- Joins a servo motor to a bevel pinion: 0.95 N m peak, 3000 rpm, 200 N thrust either way.
- Positions from the motor's face:
  - motor shaft, 8 mm across, reaching to 25
  - clamp collar, bore 11, from 4 to 12
  - rubber-lipped seal on 14 mm, from 17.5 to 21.5
  - bearing, bore 10, from 23 to 35, then a 0.5 shim and a circlip for 10 mm shafts (groove 9.6 x 1.1)
  - pinion's shoulder at 38.5, with a pressed shank 6.025 across and 9 long
- The motor must pull off while the shaft stays in its bearing.
- Oil from the seal inward.
- Quantity: 120 a year.

The motor end has to spring and the seal's land has to resist wear, so one hardness won't do for the whole shaft. It is turned from 42CrMo4, and only the land is induction-hardened. The land, the journal and both end bores are ground to run true together.

The motor end is a sleeve 11 mm outside and 8 mm inside. A 1 mm slit across it, 10.5 mm long, lets the collar close it. The slit ends at 14.5 mm, before the seal.

The motor's bore runs to 25.5 mm, 0.5 mm beyond the shaft's tip. It therefore reaches 2.5 mm into the 10 mm journal and leaves a 1 mm wall there. At 0.95 N m the shear stress is 950 x 5/580 = 8 MPa, so the wall is enough.

The pinion's seat is 6 mm across and 9.5 mm deep. Thrust goes to the bearing through the 14 mm shoulder one way and the circlip's groove the other.

The part in OpenSCAD (millimetres):

```openscad
// Input shaft. Runs in the gearbox's own bearing and seal; the motor's shaft is clamped in one end and the bevel pinion pressed into the other.

$fn = 96;
eps = 0.01;

CIRCLIP = [9.6, 1, 1.1];  // DIN 471 for the 10 mm shaft: groove, thickness, groove's width
BEARING = [10, 26, 12];  // 3000: bore, outside diameter, width
LEAD = 0.5;  // lead-in of seats and shaft ends
MOUTH = 0.3;  // chamfer of small holes
TIGHT = 0.007;  // over size on bearing journals (k5 to m5); the gearbox's outer rings are a push fit in H6
REAM_STOCK = 0.2;  // the drill before a reamer: how much smaller,
REAM_RUN = 0.6;  // how much deeper
SHIM_T = 0.5;  // nominal: each shim is picked to measure
MOTOR_SHAFT_D = 8;
MOTOR_SHAFT_L = 25;
SLEEVE_D = 11;
SLEEVE_X = 4;
SLEEVE_STOP_D = 12;
SLIT_W = 1;
SLIT_L = 10.5;
SHAFT_ROOM = 0.5;
COLLAR_W = 8;
INPUT_SEAL_D = 14;
INPUT_SEAL_X = 17.5;
INPUT_BEARING_X = 23;
INPUT_END = 38.5;
INPUT_BORE = BEARING[0];
INPUT_BEARING_END = INPUT_BEARING_X + BEARING[2];
SHANK_D = 6;
SHANK_SEAT_L = 9.5;

INPUT_D = INPUT_BORE + TIGHT;
COLLAR_END = SLEEVE_X + COLLAR_W;
INPUT_CLIP_X = INPUT_BEARING_END + SHIM_T;
INPUT_GROOVE_END = INPUT_CLIP_X + CIRCLIP[1];  // the flank that takes the bevel pinion's thrust
INPUT_SLEEVE = [
    [SLEEVE_D - 2 * MOUTH, SLEEVE_X],
    [SLEEVE_D, SLEEVE_X + MOUTH],
    [SLEEVE_D, COLLAR_END],
    [SLEEVE_STOP_D, COLLAR_END],
    [INPUT_SEAL_D, INPUT_SEAL_X],
    [INPUT_SEAL_D, INPUT_BEARING_X]
];
INPUT_JOURNAL = [
    [INPUT_D, INPUT_BEARING_X],
    [INPUT_D, INPUT_END - LEAD],
    [INPUT_D - 2 * LEAD, INPUT_END]
];

// A round piece, from [diameter, z] points.
module turned(points) {
    rotate_extrude()
        polygon([for (p = points) [p[0] / 2, p[1]]]);
}

// A bore with a lead-in, down from the origin.
module seat(diameter, depth, lead = LEAD) {
    translate([0, 0, -depth])
        cylinder(d = diameter, h = depth + eps);
    translate([0, 0, -lead])
        cylinder(r1 = diameter / 2, r2 = diameter / 2 + lead + eps, h = lead + eps);
}

// Blind seat for a pressed shank, with the drill's run beyond the reamer.
module reamed(size, depth) {
    seat(size, depth, MOUTH);
    translate([0, 0, -depth - REAM_RUN])
        cylinder(d = size - REAM_STOCK, h = depth + REAM_RUN);
}

// A square groove, up from start.
module groove(floor_d, mouth_d, start, width) {
    turned([
        [floor_d, start],
        [mouth_d, start],
        [mouth_d, start + width],
        [floor_d, start + width]
    ]);
}

difference() {
    turned(concat([[0, SLEEVE_X]], INPUT_SLEEVE, INPUT_JOURNAL, [[0, INPUT_END]]));

    groove(CIRCLIP[0], INPUT_SEAL_D, INPUT_GROOVE_END - CIRCLIP[2], CIRCLIP[2]);

    translate([0, 0, SLEEVE_X])
        mirror([0, 0, 1])
            seat(MOTOR_SHAFT_D, MOTOR_SHAFT_L + SHAFT_ROOM - SLEEVE_X, MOUTH);

    translate([0, 0, INPUT_END])
        reamed(SHANK_D, SHANK_SEAT_L);

    translate([-SLEEVE_D, -SLIT_W / 2, SLEEVE_X - eps])
        cube([2 * SLEEVE_D, SLIT_W, SLIT_L + eps]);
}
```
